Each foot of a 42 kg walking robot has an upright wall before and behind the ankle, and the ankle rolls 15° each way between them. Take the roll axis on the wall's inner face as datum, x across the foot and z up. The wall stands on a deck 148 mm wide at z −54. It holds a 6902 bearing (15 × 28 × 7) on the roll axis; a 19 mm boss of the ankle reaches 3 mm into the wall from inside to meet the inner ring. A screw drive lying across the foot swings in a flanged bush, 8 mm outside, at z −32 and 63 mm to one side; front and rear walls face opposite ways. An angle sensor needs M3 threads at x ±6, z −25. The ankle's beam has upright flanks at x ±13 and must be stopped at 16.5°. Loads on the pair are 490 N of weight, reckoned for 50 kg, which comes down at the ankle's pitch axis, 36 mm behind the middle between the walls, plus 45 N m of pitching about that axis, and 0.55 kN at the bush. Four a year.

Weight presses the bearing down into the wall, so the metal belongs below it. The outline is a broad base, 144 mm wide, with a narrow eye on top; only 3 mm remain above the bearing, where pitching lifts with 45/0.145 = 310 N at most, with no weight on the foot. Taken as a beam 28 mm long, 7 mm wide and 3 mm deep, held at both ends, that strip bends at about 100 MPa, well under the 240 MPa at which 6061-T6 yields.

A 10 mm plate of 6061-T6 gives the bearing its 7 mm seat and a 3 mm shoulder, with a 23 mm hole through which the boss passes freely. The bearings lie 145 mm apart, and the rear one takes the most: its share of the weight plus the pitching, 490 × (72.5 + 36)/145 + 45/0.145 = 677 N, together with the drive's 550 N sideways: about 870 N.

Bush holes lie on both sides, at x ±63, though each wall uses one. That makes the piece symmetrical, so front and rear, left and right are the same part. Two 6 mm dowels, pressed in at x ±18.8, z 7, meet the beam's flanks at 16.5°.

Everything but the base threads is milled from the outer face in one holding, which ties bush and stops to the roll axis. Three M5 threads in the lower edge take the screws from the sole's side.

The model, in build123d:

```python
"""Foot cheek. Front or rear wall of the foot, with the roll bearing in its -y face."""

import functools
import math
from collections import namedtuple
from build123d import *

ANKLE_Z, ANKLE_DROP = 124, 52  # ankle pitch axis above the floor; roll axis below it
TRAVEL = {"hip roll": (-20, 20), "hip yaw": (-19, 19), "hip pitch": (-40, 87), "knee": (0, 90), "ankle pitch": (-25, 45), "ankle roll": (-15, 15),
          "waist": (-30, 30), "neck pan": (-60, 60), "neck tilt": (-25, 25),
          "shoulder pitch": (-30, 120), "shoulder roll": (0, 85), "elbow": (0, 110), "grip": (0, 100)}
OVERRUN = 1.5  # the end stops of the legs lie so far outside the travel
PITCH = {2: 0.4, 3: 0.5, 4: 0.7, 5: 0.8, 6: 1, 8: 1.25}
LEAD_IN = 0.5
TIGHT = 0.01
PRESS = 0.02
Bearing = namedtuple("Bearing", "bore outside width ring")  # ring: outside of the inner ring
BEARINGS = {"6902": Bearing(15, 28, 7, 19.2), "6904": Bearing(20, 37, 9, 25.4), "6901": Bearing(12, 24, 6, 15.8), "6802": Bearing(15, 24, 5, 17.9), "708A": Bearing(8, 22, 7, 12.5),
            "6701": Bearing(12, 18, 4, 13.9), "6700": Bearing(10, 15, 4, 11.6)}
JOINT, SPINDLE, ELBOW, THRUST = (BEARINGS[n] for n in ("6902", "6904", "6901", "708A"))
PLATE = 10
LUG = 17
STOP_PIN = 6
SENSOR_HOLES = ((25, -6), (25, 6))
TRUNNION = 6
ROLL_BEAM_R = 13
ROLL_TRUNNION, ROLL_STOP_Z = (-63, -32), 12  # the stop pins meet the roll beam so far above its axis
SOLE_T = 5
FOOT_T = 8
DECK_T = 4
MAT_T = 1
FOOT_Z = SOLE_T + MAT_T
FOOT_CHEEK_HALF, FOOT_CHEEK_TOP, FOOT_SCREWS = 72, -20, (-44, 0, 44)
FOOT_TOP = FOOT_Z + FOOT_T + DECK_T + ANKLE_DROP - ANKLE_Z  # from the ankle roll axis
Y = Vector(0, 1, 0)
Z = Vector(0, 0, 1)
DOWN = (Align.CENTER, Align.CENTER, Align.MAX)


def polar(r, angle):
    return Vector(r * math.cos(math.radians(angle)), r * math.sin(math.radians(angle)))


def around(*circles):
    """The face that a string drawn anticlockwise round circles (x, y, r) encloses; r 0 is a corner, r < 0 a hollow blend."""
    normals = []
    for a, b in zip(circles, circles[1:] + circles[:1]):
        dx, dy = b[0] - a[0], b[1] - a[1]
        normals.append(math.degrees(math.atan2(dy, dx) - math.acos(round((a[2] - b[2]) / math.hypot(dx, dy), 12))))
    edges = []
    for k, (x, y, r) in enumerate(circles):
        before, after, (u, v, s) = normals[k - 1], normals[k], circles[(k + 1) % len(circles)]
        turn = (after - before) % 360 if r > 0 else -((before - after) % 360)
        if r:
            edges.append(Edge.make_three_point_arc(*(Vector(x, y) + polar(r, before + turn * f) for f in (0, 0.5, 1))))
        start, end = Vector(x, y) + polar(r, after), Vector(u, v) + polar(s, after)
        if (end - start).length > 0.001:
            edges.append(Edge.make_line(start, end))
    return Face(Wire(edges))


@functools.cache
def turned(*profile):
    """The solid of a half section (r, z) about z."""
    with BuildPart() as body:
        with BuildSketch(Plane.XZ):
            Polygon(*profile, align=None)
        revolve(axis=Axis.Z)
    return body.part


def slab(face, plane, start, end, mode=Mode.ADD):
    """Extrudes a sketch along the plane's normal from start to end."""
    extrude(plane.offset(start) * face, amount=end - start, dir=plane.z_dir, mode=mode)


def on(way, *points):
    """Places on a face that looks along way."""
    return Locations(*[Plane(p, z_dir=way).location for p in points])


def hole(d, depth):
    Cylinder(d / 2, depth, align=DOWN, mode=Mode.SUBTRACT)


def tapped(m, depth):
    """A blind thread, with the tap drill two pitches deeper."""
    core, end = (m - PITCH[m]) / 2, -depth - 2 * PITCH[m]
    add(turned((0, 0), (m / 2, 0), (m / 2, -depth), (core, -depth), (core, end), (0, end - 0.36 * core)), mode=Mode.SUBTRACT)


def seat(d, depth, lead_in=LEAD_IN):
    """An H7 bore with a lead-in."""
    add(turned((0, 0), (d / 2 + lead_in, 0), (d / 2, -lead_in), (d / 2, -depth), (0, -depth)), mode=Mode.SUBTRACT)


def tight_seat(d, depth, lead_in=LEAD_IN):
    """An M7 bore for a bearing."""
    seat(d - TIGHT, depth, lead_in)


ROLL_STOP = Vector(ROLL_BEAM_R + STOP_PIN / 2, ROLL_STOP_Z).rotate(Axis.Z, -TRAVEL["ankle roll"][1] - OVERRUN)  # x, z from the roll axis

w, top = FOOT_CHEEK_HALF, FOOT_CHEEK_TOP
with BuildPart() as cheek:
    slab(around((-w, FOOT_TOP, 0), (w, FOOT_TOP, 0), (w - 3, top - 3, 3), (34, top + 7, -7), (22, LUG - 5, 5), (-22, LUG - 5, 5), (-34, top + 7, -7), (3 - w, top - 3, 3)), Plane.XZ, 0, PLATE)
    with on(-Y, (0, -PLATE, 0)):
        tight_seat(JOINT.outside, JOINT.width)
        hole(JOINT.outside - 5, PLATE)
    with on(-Y, *[(s * ROLL_TRUNNION[0], -PLATE, ROLL_TRUNNION[1]) for s in (-1, 1)]):
        hole(TRUNNION + 2, PLATE)
    with on(-Y, *[(s * ROLL_STOP.X, -PLATE, ROLL_STOP.Y) for s in (-1, 1)]):
        hole(STOP_PIN - PRESS, PLATE)
    with on(-Y, *[(x, -PLATE, -z) for z, x in SENSOR_HOLES]):
        hole(3, PLATE)
    with on(-Z, *[(x, -PLATE / 2, FOOT_TOP) for x in FOOT_SCREWS]):
        tapped(5, 10)

result = cheek.part
```
